100 a year are needed of a seal that stops air from going round a germ filter. It is bonded under a shelf in the duct; the filter is lifted against it from below. The datum is the middle of the filter; x runs toward the duct's front.
- Shelf opening: 270 × 270 mm. Filter: 300 × 300 mm.
- The filter rises 3 mm past first touch. Play and bowing take back up to 1 mm of that.
- At least a quarter of squeeze must remain everywhere, with at most 540 N of closing force.
- Duct walls at y ±158.5 and x 153.25.
- At the rear, a frame from x −153.25 to −156.25 with an opening 306 mm wide. A hatch with its own soft seal closes on it and reaches 2 mm into the opening.
- No leak at the shelf's open corners, at up to 180 Pa.

Thickness comes first. The filter is sure of 2 mm of squeeze, and a quarter must remain, so the foam is 8 mm thick. It is soft closed-cell EPDM, cut from sheet.

Its window is 280 × 280 mm, so the filter's rim bears on a land 10 mm wide. That is 11,600 mm², and at 20 to 40 kPa for a quarter of squeeze it presses with 230 to 460 N. But where play and bowing take nothing back, the squeeze is 3 mm, or three eighths, and closed-cell foam then presses about 1.5 to 1.8 times as hard. The stiffest of this foam would need 700 to 840 N, which misses the 540 N allowed by 160 to 300 N. So the foam must be ordered with at most 25 kPa at a quarter of squeeze; that keeps the closing force to about 520 N. A wider land would soon pass the closing force allowed.

The outside covers the whole shelf instead of only the filter's rim, because the shelf's corners are open. It is cut 1 mm oversize toward the side walls, the front wall and the frame, so it presses on them as it is fitted. A tongue 308 mm wide goes through the frame's opening and ends flush with the outer face, where the hatch's seal pushes into it and closes the last gap.

The part in CadQuery (millimetres):

```python
"""Filter seal. Covers the sealing shelf's underside. It is cut oversize and presses on the duct's walls, its frame and the hatch's seal, which closes the shelf's corners."""

import cadquery as cq

SHEET = 1.5
DUCT_REAR = -318
DUCT_FRONT = -10
DUCT_HALF = 160
FRAME_T = 3
SEAL_OVER = 1
DUCT_X, DUCT_INSIDE = (DUCT_REAR + DUCT_FRONT - SHEET) / 2, DUCT_HALF - SHEET
FINE_SEAL_T = 8
FINE_SEAL_WINDOW = 280
HATCH_WINDOW = (306, 284)
TONGUE = FRAME_T - 0.5


def oblong(x, width, radius):
    return (
        cq.Workplane("XY")
        .center(sum(x) / 2, 0)
        .rect(x[1] - x[0], width)
        .extrude(FINE_SEAL_T)
        .edges("|Z")
        .fillet(radius)
    )


SHELF_HALF = DUCT_FRONT - SHEET - DUCT_X

result = (
    oblong((-SHELF_HALF - SEAL_OVER, SHELF_HALF + SEAL_OVER), 2 * (DUCT_INSIDE + SEAL_OVER), 0.5)
    .union(oblong((-SHELF_HALF - TONGUE - SEAL_OVER / 2, 0), HATCH_WINDOW[0] + 2 * SEAL_OVER, 0.5))
    .cut(oblong((-FINE_SEAL_WINDOW / 2, FINE_SEAL_WINDOW / 2), FINE_SEAL_WINDOW, 10))
)
```
